Between a servo's motor and gears, this deck joins a 2 mm wall at z 0 and a 1.5 mm wall at z 8, both 59 × 29 mm with 3 mm corners. Along its centre line it locates an 8 mm-bore bearing (x −15.5, z 8.8 to 12.3, inner ring 9.3 mm) above a 12 mm square sensor (face z 1, ears y ±8.3 at z −3, 4.2 mm nose up to z 2.5, 3.4 mm shaft rising); a 5 mm bush (x 0.5, top z 5.4), whose 2.49 mm pin reaches down to z 1.8, under a 20.5 mm wheel at z 5.6 to 7.6; a 24 mm motor (x 12.5, face z 1, 6 mm boss, screws y ±7.5, 5.12 mm pinion to z 8.2); and a 2.49 mm pin (x 13.7, from z 9.8) inside a turning 9.4 mm cup, z 8.1 to 13.8. Six 2 mm screws pass at x ±26.5 and −6.8, y ±11.5; 4 mm dowels round two opposite corner screws place the cover, with the pin at x 13.7. Bearing load 150 N, bush 85 N; 20,000 yearly.

So many seats on one floor call for a moulding, and PA6-GF30 is stiff enough to keep the gear centres. Everything draws along z from a 1.5 mm floor.

The bearing slides on a 7.99 mm spigot with a 4.4 mm bore for the sensor's nose and shaft. At 150 N, acting 1.75 mm up, the spigot bends at about 6 MPa. Its shoulder is 9.2 mm, so it touches only the inner ring.

The far pin stands almost over the motor's pinion. A hood covers the pinion and carries a 5.6 mm post, whose 2.47 mm hole grips the pin over 3.8 mm. The hood is cut back to leave 0.4 mm round the wheel, which opens a window for the mesh. The mould's halves shut on each other there, so the bore leans 4° beside it.

One dowel seat is a slot pointing at the far pin, the other is 0.24 mm wide of its dowel. Unlike shrinkage then does not bend the far pin.

The model, in CadQuery:

```python
"""Gear deck."""

import math
import cadquery as cq

LENGTH, WIDTH, CORNER_R = 59, 29, 3
BOTTOM_H = 4
MIDDLE_H = 23
DECK_H = 8
Z_MIDDLE = BOTTOM_H
Z_DECK = Z_MIDDLE + MIDDLE_H
DRAFT, SEAM_DRAFT, LIP_DRAFT = 1, 0.6, 3  # the outer walls that meet at a seam take the smallest angle
LEAD_IN = 0.3
SEAM = 0.2
WALL, INNER_R, FLOOR_R = 1.5, 0.5, 0.4
LIP_T, LIP_H, LIP_PLAY = 0.9, 1.2, 0.1  # lips that locate one layer in the next
END_LIP, SHORT_LIP, LONG_LIP, CASE_LIP = (-8, 8), (-23, -10.5), (-3, 23), (-18.5, -10.5)  # from, to along the wall
MESH_1 = (0.4, 10, 50, 0.08)
MESH_2 = (0.4, 12, 54, 0.05)
MESH_4 = (0.8, 11, 29, 0.035)
SHIFT = 0.4
OUTPUT_X = -15.5
MIDDLE_X = OUTPUT_X + MESH_4[0] * sum(MESH_4[1:3]) / 2
FAR_X = MIDDLE_X + MESH_2[0] * sum(MESH_2[1:3]) / 2
MOTOR_X = MIDDLE_X + MESH_1[0] * sum(MESH_1[1:3]) / 2  # nearer than the far pin, so that the first wheel passes that pin's post
SCREW_CLEAR_D = 2.4
CORNER_X, SCREW_Y, MID_SCREW_X = LENGTH / 2 - CORNER_R, WIDTH / 2 - CORNER_R, -6.8
SCREWS = [(x, side * SCREW_Y) for x in (-CORNER_X, MID_SCREW_X, CORNER_X) for side in (-1, 1)]
DOWELS = [(side * CORNER_X, side * SCREW_Y) for side in (-1, 1)]  # hollow, round two of the screws: they align the cover's seats with the deck's
DOWEL_SEAT_D = 4.02
DOWEL_SEAT_H = 1.9
DOWEL_GUIDE_D, DOWEL_FLOAT = 4.24, 0.2  # the guide's seat, and the slot's travel each way: they take up unlike shrinkage
BUSH_BOSS_D = 8
WEB_T = 1
DECK_FLOOR_Z, DECK_BOSS_Z, SPIGOT_SHOULDER_D, SPIGOT_BORE_D, MOTOR_PILOT_D = 1, 5, 9.2, 4.4, 6.1
HOOD_D, HOOD_ROOF_Z, HOOD_ROOF_T, PIN_POST_D, POST_BORE, DECK_BOSS_D = 8.6, 8.6, 1.8, 5.6, 2.47, 6
WHEEL_ROOM = 0.4  # round the first wheel's tips
SHUT_OFF_DRAFT = 4  # of the hood's bore beside its window, where the mould's halves shut on each other
DECK_FOOT_D = 4.2  # round each case screw, under the floor
SENSOR_BOSS_D, SENSOR_PILOT_D, DECK_RIB_T, DECK_RIB_H = 4.4, 1.7, 1.2, 5
MIDDLE_WALL = 2
MOTOR_D = 24
MOTOR_SCREW_Y = 7.5
SENSOR_H = 4
SENSOR_EAR_Y = 8.3
SENSOR_SCREW_L = 6.5
BEARING_W = 3.5
SPIGOT_D = 7.99
MIDDLE_PIN_L = 21.8
FAR_PIN_L = 13.8
END_PLAY = 0.1
BREAK = 0.2
BUSH_D, BUSH_L, BUSH_BORE, BUSH_PROUD = 5, 2.6, 2.5, 0.4
FIRST_PINION_L = 5.4
SECOND_HUB_H = 8.9
SECOND_CUP_H = 5.7
SECOND_PINION_W = 4.2
THIRD_PINION_W = 6.7
THIRD_WHEEL_W = 3.5
OUTPUT_HUB_H = 2.2
Z_BOSS = Z_DECK + DECK_BOSS_Z
Z_DECK_BUSH = Z_BOSS + BUSH_PROUD - BUSH_L
Z_FIRST = Z_BOSS + BUSH_PROUD + END_PLAY
Z_THIRD = Z_FIRST + FIRST_PINION_L + END_PLAY
Z_THIRD_WHEEL = Z_THIRD + THIRD_PINION_W
Z_GEAR_TOP = Z_THIRD_WHEEL + THIRD_WHEEL_W
Z_SECOND = Z_GEAR_TOP - SECOND_PINION_W - SECOND_HUB_H
Z_SECOND_PINION = Z_SECOND + SECOND_CUP_H
Z_POST = Z_SECOND_PINION - 2 * END_PLAY
Z_COVER_BUSH = Z_GEAR_TOP + END_PLAY
Z_PIN_TOP = Z_COVER_BUSH + BUSH_L - 3 * END_PLAY
Z_OUTPUT = Z_THIRD - OUTPUT_HUB_H


def tip_d(module, teeth, shift):
    return module * (teeth + 2 + 2 * shift)


def level(z):
    return cq.Workplane("XY", origin=(0, 0, z))


def cone(x, y, z, bottom_r, top_r, height):
    """A cone that stands on the given point."""
    return cq.Workplane(obj=cq.Solid.makeCone(bottom_r, top_r, height, cq.Vector(x, y, z)))


def drafted(diameter, height, degrees=DRAFT):
    """The radius that is left of a round face after that height of draft."""
    return diameter / 2 - height * math.tan(math.radians(degrees))


def lips(z, wall, sides):
    """Lips that stand just inside a wall of that thickness: stretches along both sides, and at both ends."""
    inset = wall + LIP_PLAY + LIP_T / 2
    outline = level(z)
    for start, stop in sides:
        outline = outline.pushPoints(
            [((start + stop) / 2, side * (WIDTH / 2 - inset)) for side in (-1, 1)]
        ).rect(stop - start, LIP_T)
    return (
        outline.pushPoints([(end * (LENGTH / 2 - inset), 0) for end in (-1, 1)])
        .rect(LIP_T, END_LIP[1] - END_LIP[0])
        .extrude(LIP_H, taper=LIP_DRAFT)
    )


def upper_room(depth):
    """The room above the floor, between the screw bosses; it narrows downward to a rounded foot."""
    inset = WALL + LIP_PLAY + LIP_T
    x, y, r = LENGTH / 2 - inset, WIDTH / 2 - inset, DECK_BOSS_D / 2
    return (
        level(DECK_H)
        .moveTo(-x, 0)
        .lineTo(-x, SCREW_Y - r - INNER_R)
        .tangentArcPoint((-CORNER_X, SCREW_Y - r), relative=False)
        .tangentArcPoint((-CORNER_X + r, SCREW_Y), relative=False)
        .tangentArcPoint((-CORNER_X + r + INNER_R, y), relative=False)
        .lineTo(MID_SCREW_X - r - INNER_R, y)
        .tangentArcPoint((MID_SCREW_X - r, SCREW_Y), relative=False)
        .tangentArcPoint((MID_SCREW_X + r, SCREW_Y), relative=False)
        .tangentArcPoint((MID_SCREW_X + r + INNER_R, y), relative=False)
        .lineTo(CORNER_X - r - INNER_R, y)
        .tangentArcPoint((CORNER_X - r, SCREW_Y), relative=False)
        .tangentArcPoint((CORNER_X, SCREW_Y - r), relative=False)
        .tangentArcPoint((x, SCREW_Y - r - INNER_R), relative=False)
        .lineTo(x, 0)
        .mirrorX()
        .extrude(depth, taper=DRAFT)
        .faces(">Z")
        .edges()
        .fillet(FLOOR_R)
        .mirror("XY", (0, 0, DECK_H))
    )


def lower_room():
    """The room under the floor, between the screws' feet and round the motor."""
    outline = (
        cq.Sketch()
        .rect(LENGTH - 2 * CORNER_R, WIDTH - 2 * CORNER_R)
        .push(SCREWS)
        .circle(DECK_FOOT_D / 2, mode="s")
        .reset()
        .push([(MOTOR_X, 0)])
        .circle(MOTOR_D / 2 + WHEEL_ROOM)
        .reset()
        .clean()
        .vertices()
        .fillet(INNER_R)
        .reset()
    )
    return level(0).placeSketch(outline).extrude(DECK_FLOOR_Z, taper=DRAFT)


def hood_bore():
    """The motor's pilot, and the room for its pinion above, which narrows faster from the sill of the hood's window."""
    pilot_h = DECK_BOSS_Z - DECK_FLOOR_Z
    sill_r = drafted(MOTOR_PILOT_D, pilot_h, SEAM_DRAFT)
    window_h = HOOD_ROOF_Z - DECK_BOSS_Z
    return cone(MOTOR_X, 0, DECK_FLOOR_Z, MOTOR_PILOT_D / 2, sill_r, pilot_h).union(
        cone(MOTOR_X, 0, DECK_BOSS_Z, sill_r, drafted(2 * sill_r, window_h, SHUT_OFF_DRAFT), window_h)
    )


floor, shoulder = DECK_FLOOR_Z + WALL, Z_OUTPUT - Z_DECK
boss_top, post_top, collar_top = Z_BOSS - Z_DECK, Z_POST - Z_DECK, Z_SECOND - WHEEL_ROOM - Z_DECK
wheel_d = tip_d(MESH_1[0], MESH_1[2], -SHIFT)
sensor_screws = [(OUTPUT_X, side * SENSOR_EAR_Y) for side in (-1, 1)]

# Shoulder of the lower bearing, braced to both walls
uprights = cone(
    OUTPUT_X, 0, floor, drafted(SPIGOT_SHOULDER_D, floor - shoulder), SPIGOT_SHOULDER_D / 2, shoulder - floor
).union(
    level(floor).center(OUTPUT_X, 0).rect(DECK_RIB_T, WIDTH - 2 * WALL).extrude(DECK_RIB_H, taper=DRAFT)
)
for x, y in sensor_screws:
    uprights = uprights.union(
        cone(x, y, floor, SENSOR_BOSS_D / 2, drafted(SENSOR_BOSS_D, boss_top - floor), boss_top - floor)
    )

# The hood over the motor pinion carries the far pin's post, and is cut back round the first wheel
hood_h = HOOD_ROOF_Z + HOOD_ROOF_T - floor
uprights = (
    uprights.union(cone(FAR_X, 0, floor, HOOD_D / 2, drafted(HOOD_D, hood_h), hood_h))
    .union(cone(MOTOR_X, 0, floor, HOOD_D / 2, drafted(HOOD_D, collar_top - floor), collar_top - floor))
    .cut(
        cone(MIDDLE_X, 0, boss_top, wheel_d / 2 + WHEEL_ROOM, drafted(wheel_d + 2 * WHEEL_ROOM, -DECK_H), DECK_H)
    )
    .union(
        cone(
            FAR_X, 0, HOOD_ROOF_Z, PIN_POST_D / 2, drafted(PIN_POST_D, post_top - HOOD_ROOF_Z), post_top - HOOD_ROOF_Z
        )
    )
)

# Boss of the middle pin, with a web to the bearing's shoulder and the hood
uprights = uprights.union(
    cone(MIDDLE_X, 0, floor, BUSH_BOSS_D / 2, drafted(BUSH_BOSS_D, boss_top - floor), boss_top - floor)
).union(
    level(floor)
    .center((OUTPUT_X + FAR_X) / 2, 0)
    .rect(FAR_X - OUTPUT_X, WEB_T)
    .extrude(boss_top - floor - BUSH_PROUD, taper=DRAFT)
)

deck = (
    level(DECK_H)
    .placeSketch(cq.Sketch().rect(LENGTH, WIDTH).vertices().fillet(CORNER_R).reset())
    .extrude(DECK_H, taper=SEAM_DRAFT)
    .mirror("XY", (0, 0, DECK_H))
    .faces("<Z or >Z")
    .edges()
    .chamfer(SEAM)
)
deck = (
    deck.cut(upper_room(DECK_H - floor))
    .cut(lower_room())
    .union(lips(DECK_H, WALL, (SHORT_LIP, LONG_LIP)))
    .union(lips(0, MIDDLE_WALL, (CASE_LIP,)).mirror("XY", (0, 0, 0)))
    .faces("<Z or >Z")
    .edges()
    .chamfer(BREAK)
    .union(uprights)
)

# Spigot of the lower bearing; the sensor's shaft comes up through it
bore_l = shoulder + BEARING_W - DECK_FLOOR_Z
deck = deck.union(
    level(shoulder).center(OUTPUT_X, 0).circle(SPIGOT_D / 2).extrude(BEARING_W).faces(">Z").edges().chamfer(LEAD_IN)
).cut(cone(OUTPUT_X, 0, DECK_FLOOR_Z, SPIGOT_BORE_D / 2, drafted(SPIGOT_BORE_D, bore_l), bore_l))

# Under the floor: the sensor's screw bosses, the motor's pilot and its screw holes
for x, y in sensor_screws:
    deck = deck.union(
        cone(x, y, DECK_FLOOR_Z - SENSOR_H, drafted(SENSOR_BOSS_D, SENSOR_H), SENSOR_BOSS_D / 2, SENSOR_H)
    )
deck = (
    deck.cut(
        level(DECK_FLOOR_Z - SENSOR_H)
        .pushPoints(sensor_screws)
        .circle(SENSOR_PILOT_D / 2)
        .extrude(SENSOR_SCREW_L + 0.5)
    )
    .cut(hood_bore())
    .cut(
        level(DECK_FLOOR_Z)
        .pushPoints([(MOTOR_X, side * MOTOR_SCREW_Y) for side in (-1, 1)])
        .circle(SCREW_CLEAR_D / 2)
        .extrude(WALL)
    )
)

# Seats of the bush, the two pins and the cover's dowels
middle_seat = level(boss_top).center(MIDDLE_X, 0)
far_seat = level(post_top).center(FAR_X, 0)
deck = (
    deck.cut(middle_seat.circle(BUSH_D / 2).extrude(-(Z_BOSS - Z_DECK_BUSH)))
    .cut(cone(MIDDLE_X, 0, boss_top - LEAD_IN, BUSH_D / 2, BUSH_D / 2 + LEAD_IN, LEAD_IN))
    .cut(middle_seat.circle(BUSH_BORE / 2 + END_PLAY).extrude(-(Z_BOSS - Z_PIN_TOP + MIDDLE_PIN_L)))
    .cut(far_seat.circle(POST_BORE / 2).extrude(-(Z_POST - Z_PIN_TOP + FAR_PIN_L)))
    .cut(cone(FAR_X, 0, post_top - BREAK, POST_BORE / 2, POST_BORE / 2 + BREAK, BREAK))
    .cut(
        level(DECK_H)
        .pushPoints([DOWELS[0]])
        .slot2D(
            2 * DOWEL_FLOAT + DOWEL_SEAT_D, DOWEL_SEAT_D, math.degrees(math.atan2(SCREW_Y, CORNER_X + FAR_X))
        )
        .extrude(-DOWEL_SEAT_H)
    )
    .cut(level(DECK_H).pushPoints([DOWELS[1]]).circle(DOWEL_GUIDE_D / 2).extrude(-DOWEL_SEAT_H))
)

# The case screws have their full clearance at the holes' narrow end
for x, y in SCREWS:
    deck = deck.cut(cone(x, y, 0, drafted(SCREW_CLEAR_D, -DECK_H, SEAM_DRAFT), SCREW_CLEAR_D / 2, DECK_H))

result = deck
```
